This cover closes the top of a steering unit over its circuit board. Heights are from the motor mount's top face, positions from the steering axis.

- Mount: 78.96 mm outside; M3 threads, 8 mm deep, on a 70 mm circle at 0, 90, 180 and 270°.
- Housing rim: 83 mm outside, top at −11 mm. Its notch, 22.4 mm wide at 225° and down to −19 mm, must be closed.
- Board: 75 mm, top at 7.6 mm, cut away to 5.3 mm radius round each screw. Parts on the axis reach 10.8 mm.
- Sockets to stay reachable: 10.2 × 5.2 mm, top at 17 mm, at (13, −18.9) and (13.2, −25.5); 8.25 × 4.25 mm, top at 11.9 mm, at (2.4, −15.2), (−7.4, −18) and (−23, −17.6); 9.9 × 4.5 mm, top at 17 mm, at (−16.5, −27.8).
- A 15 mm liner with a cable comes up the axis to 13.5 mm and turns with the wheel.
- Dry place; plugs are pulled by hand. 300 a year.

The cover has to centre itself, close a notch and leave six sockets open. At 300 a year a cup turned from 6061-T6 needs no tool, and the mill does the rest.

The skirt's 79.1 mm bore leaves 0.07 mm round the mount, so the mount centres it. The skirt stops 0.2 mm above the housing's rim; only a 22 mm tab is left standing to fill the notch, with 0.2 mm on each side.

Inside, the roof lies at 11.5 mm, 0.7 mm above the highest part beneath it, and is 3 mm thick. The room is 77 mm across, less four bosses of 4.5 mm radius that stand on the mount and take the screws. Their heads sink into counterbores 5.5 mm deep.

One window follows the outline of all the sockets, with 1.6 mm corners for the cutter. The 18 mm cable hole clears the liner by 1.5 mm all round.

The model, in CadQuery:

```python
"""Top cover, right way up. Levels count from the floor, with the motor mount's top face at 224; the model's z = 0 is the tab's foot, 18.8 mm below that face."""

from math import atan2, cos, degrees, radians, sin, sqrt
import cadquery as cq

CLEAR = {3: 3.4, 4: 4.5, 5: 5.5}  # ISO 273 medium clearance holes
EDGE, LEAD_IN = 0.3, 0.5  # open edges of the outer pieces that are drawn square are broken by EDGE, or tumbled


def polar(r, angle):
    return r * cos(radians(angle)), r * sin(radians(angle))


PLATE_TOP = 205
HOUSING_TOP = 213
COVER_TOP = 238.5
COVER_D = 82
TAB_ANGLE, TAB_W, SEAM = 225, 22, 0.2
COVER_SCREW_PCD, COVER_SCREW_SEAT, CABLE_HOLE_D = 70, 233, 18
COVER_ROOF, COVER_ROOM_D, COVER_BOSS_R = 235.5, 77, 4.5
COVER_ROOM_BLEND = 4.2
WINDOW = [(-29.5, -11.5), (-29.5, -21.5), (-22, -21.5), (-22, -31.5), (-11, -31.5), (-11, -22), (7.3, -22), (7.3, -28.8), (19, -28.8), (19, -11.5)]
WINDOW_R = 1.6  # the cutter's corner
INNER_D = 79
MOUNT_TOP = 224
BASE = PLATE_TOP + SEAM


def half_section():
    """The turned body as (radius, z), with the chamfers drawn."""
    outer, inner, cable = COVER_D / 2, (INNER_D + 0.1) / 2, CABLE_HOLE_D / 2
    top, mount = COVER_TOP - BASE, MOUNT_TOP - BASE
    return [
        (outer, 0),
        (outer, top - LEAD_IN),
        (outer - LEAD_IN, top),
        (cable + LEAD_IN, top),
        (cable, top - LEAD_IN),
        (cable, mount),
        (inner, mount),
        (inner, EDGE),
        (inner + EDGE, 0),
    ]


def cover_tab():
    """A block along a radius, as high as the skirt is cut away."""
    r0, r1 = INNER_D / 2 - 3, COVER_D / 2 + 2
    return (
        cq.Workplane("XY")
        .box(r1 - r0, TAB_W, HOUSING_TOP + SEAM - BASE, centered=(True, True, False))
        .translate(((r0 + r1) / 2, 0, 0))
        .rotate((0, 0, 0), (0, 0, 1), TAB_ANGLE)
    )


def cover_room():
    """A disc that keeps clear of the cover's four screw bosses."""
    room_r, screw_r = COVER_ROOM_D / 2, COVER_SCREW_PCD / 2

    # centre of the blend beside the boss on +x
    to_axis, to_boss = room_r - COVER_ROOM_BLEND, COVER_BOSS_R + COVER_ROOM_BLEND
    x = (to_axis**2 + screw_r**2 - to_boss**2) / (2 * screw_r)
    y = sqrt(to_axis**2 - x**2)
    wall_angle = degrees(atan2(y, x))
    boss_angle = degrees(atan2(y, x - screw_r))

    def on_boss(angle, turn):
        cx, cy = polar(screw_r, angle)
        dx, dy = polar(COVER_BOSS_R, angle + turn)
        return cx + dx, cy + dy

    room = cq.Workplane("XY", origin=(0, 0, MOUNT_TOP - BASE)).moveTo(*polar(room_r, wall_angle))
    for angle in (90, 180, 270, 360):
        room = (
            room.threePointArc(polar(room_r, angle - 45), polar(room_r, angle - wall_angle))
            .tangentArcPoint(on_boss(angle, -boss_angle), relative=False)
            .tangentArcPoint(on_boss(angle, boss_angle), relative=False)
            .tangentArcPoint(polar(room_r, angle + wall_angle), relative=False)
        )
    return room.close().extrude(COVER_ROOF - MOUNT_TOP)


def cover_window():
    return (
        cq.Workplane("XY", origin=(0, 0, COVER_ROOF - BASE))
        .polyline(WINDOW)
        .close()
        .extrude(COVER_TOP - COVER_ROOF)
        .edges("|Z")
        .fillet(WINDOW_R)
    )


cover = cq.Workplane("XZ").polyline(half_section()).close().revolve(360, (0, 0, 0), (0, 1, 0))
skirt = cq.Workplane("XY").circle(COVER_D / 2 + 1).extrude(HOUSING_TOP + SEAM - BASE).cut(cover_tab())
cover = cover.cut(skirt).cut(cover_room()).cut(cover_window())

# cover screw holes
result = (
    cover.copyWorkplane(cq.Workplane("XY", origin=(0, 0, COVER_TOP - BASE)))
    .polarArray(COVER_SCREW_PCD / 2, 0, 360, 4)
    .cboreHole(CLEAR[3], 6, COVER_TOP - COVER_SCREW_SEAT)
)
```
